A simulator cockpit's supply lead runs along the outside of its right flank, where people climb in and out. A cover is to hold the lead there and keep feet and hands off it.

Datum: x from the cockpit's tail, y from its middle plane, z from its floor.

- The lead is 12 mm thick and runs along x at y = −355, z = 225.
- The cover is centred at x = 785, z = 205, and may take up to 250 mm each way.
- The flank behind it is a curved ABS skin, given as a surface: about 335 mm from the middle plane at z = 315, and 306 mm at z = 95. It may not be drilled.
- Nothing may stand out beyond y = −400.
- Load: an occasional knock or tug.
- Indoors, black.
- Two a year.

At two a year, with a back that must follow a curved skin, a mould makes no sense. Sintered PA12 takes the skin's shape straight from its surface and is tough enough for knocks. It is dyed black.

The cover is an open-backed box, 190 mm long and 220 mm high, with 3 mm walls and 12 mm corners. Its face is flat at y = −375, so its depth grows from about 40 mm at the top to 70 mm at the bottom, where the flank draws in. The rim is cut to the skin with 0.1 mm left for glue, so the flank needs no holes.

At each end a spout, 20 mm across, stands out 15 mm. Its 12.5 mm bore guides the lead and keeps it off the box's thin edge. The lead is threaded through before its plug goes on.

The model, in CadQuery:

```python
"""Side cover. It carries the cockpit's lead along the right flank, and has a spout for it at each end."""

import math
import cadquery as cq

GLUE = 0.1  # glue line between faces
TUB_SEAM = 330
TUB_FRONT = 2150
TUB_TOP = [(-50, 255, 275, 3.6), (-20, 260, 360, 3.6), (25, 267, 470, 3.6), (65, 273, 545, 3.6), (115, 280, 590, 3.6), (220, 295, 622, 3.6), (465, 328, 668, 4), (700, 345, 690, 4.4), (870, 342, 686, 4.2),
           (1050, 326, 664, 3.3), (1250, 298, 672, 2.9), (1445, 268, 700, 3), (1640, 244, 704, 3.3), (1875, 222, 694, 3.6), (2180, 200, 664, 3.8)]
TUB_BOTTOM = [(30, 0), (700, 0), (1300, 0), (1500, 45), (1760, 165), (1880, 222), (2020, 252), (2180, 272)]
COVER_WALL = 3


def blend(rows, x):
    """The rows' values at x, on curves that never overshoot them."""
    rates = [[(v - u) / (b[0] - a[0]) for u, v in zip(a, b)] for a, b in zip(rows, rows[1:])]
    slopes = [rates[0], *([2 * p * q / (p + q) if p * q > 0 else 0 for p, q in zip(a, b)] for a, b in zip(rates, rates[1:])), rates[-1]]
    k = min(max(sum(row[0] <= x for row in rows) - 1, 0), len(rows) - 2)
    h = rows[k + 1][0] - rows[k][0]
    t = (x - rows[k][0]) / h
    return [(1 + 2 * t) * (1 - t) ** 2 * a + t * (1 - t) ** 2 * h * p + t * t * (3 - 2 * t) * b + t * t * (t - 1) * h * q for a, b, p, q in zip(rows[k], rows[k + 1], slopes[k], slopes[k + 1])][1:]


def skin(upper, x, t):
    """A point of the tub's outside; t runs from 0 on the left, over the top or the underside, to 1 on the right."""
    half, top, n = blend(TUB_TOP, x)
    base, lean = TUB_SEAM - 180, 0.07
    if not upper:
        rise = (TUB_SEAM - base) / (top - base)
        half *= (1 - rise ** n) ** (1 / n) * (1 - lean * rise) * 1.004
        base, (top,), n = TUB_SEAM + 20, blend(TUB_BOTTOM, x), 5
    c, s = math.cos(math.pi * t), math.sin(math.pi * t)
    r = (abs(c) ** n + abs(s) ** n) ** (-1 / n)
    return cq.Vector(x, half * r * c * (1 - lean * r * s), base + (top - base) * r * s)


def skin_normal(upper, x, t):
    return (skin(upper, x, t + 0.002) - skin(upper, x, t - 0.002)).cross(skin(upper, x + 5, t) - skin(upper, x - 5, t)).normalized() * (1 if upper else -1)


def tub_section(upper, x, depth=0.0, count=20):
    """Points across the tub at x, so deep under its skin."""
    points = []
    for t in (k / count for k in range(count + 1)):
        normal = skin_normal(upper, x, t)
        out = cq.Vector(0, normal.y, normal.z * (0 < t < 1))
        points.append(skin(upper, x, t) - out * (depth / out.dot(normal)))
    return points


def tub_arch(upper, x, depth):
    """That section as five splines that run smoothly into each other."""
    points = tub_section(upper, x, depth)
    ways = [points[1] - points[0], *((b - a) * 0.5 for a, b in zip(points, points[2:])), points[-1] - points[-2]]
    return [cq.Edge.makeSpline(points[k:k + 5], tangents=[ways[k], ways[k + 4]], parameters=list(range(5)), scale=False) for k in range(0, len(points) - 1, 4)]


def tub_body(upper, depth=0.0):
    """The solid of one half, running on past the seam and the ends."""
    stations = [-46, -32, -16, 2, 24, 50, 82, 122, 170] if upper else [40, 130]
    wires = []
    for x in [*stations, *range(230, TUB_FRONT + 40, 65)]:
        arch = tub_arch(upper, x, depth)
        wires.append(cq.Wire.assembleEdges([*arch, cq.Edge.makeLine(arch[-1].endPoint(), arch[0].startPoint())]))
    return cq.Solid.makeLoft(wires)


LEAD_D = 12
SIDE_COVER_AT, SIDE_COVER_W, SIDE_COVER_H, SIDE_COVER_Y = (785, 205), 190, 220, -375
COVER_LEAD = (SIDE_COVER_AT[0], SIDE_COVER_Y + 20, 225)


def cover_block(wall):
    """The cover's rounded block, so far inside its outer faces."""
    return (
        cq.Workplane("XZ", origin=(SIDE_COVER_AT[0], SIDE_COVER_Y + wall, SIDE_COVER_AT[1]))
        .rect(SIDE_COVER_W - 2 * wall, SIDE_COVER_H - 2 * wall)
        .extrude(-125)
        .edges("|Y")
        .fillet(12 - wall)
    )


spouts = cq.Workplane("YZ", origin=COVER_LEAD).circle((LEAD_D + 8) / 2).extrude(SIDE_COVER_W / 2 + 15, both=True)
bore = cq.Workplane("YZ", origin=COVER_LEAD).circle((LEAD_D + 0.5) / 2).extrude(SIDE_COVER_W, both=True)

cover = (
    cover_block(0)
    .union(spouts)
    .cut(cover_block(COVER_WALL))
    .cut(cq.Workplane(obj=tub_body(False, -GLUE)))
    .cut(bore)
)

result = cover
```
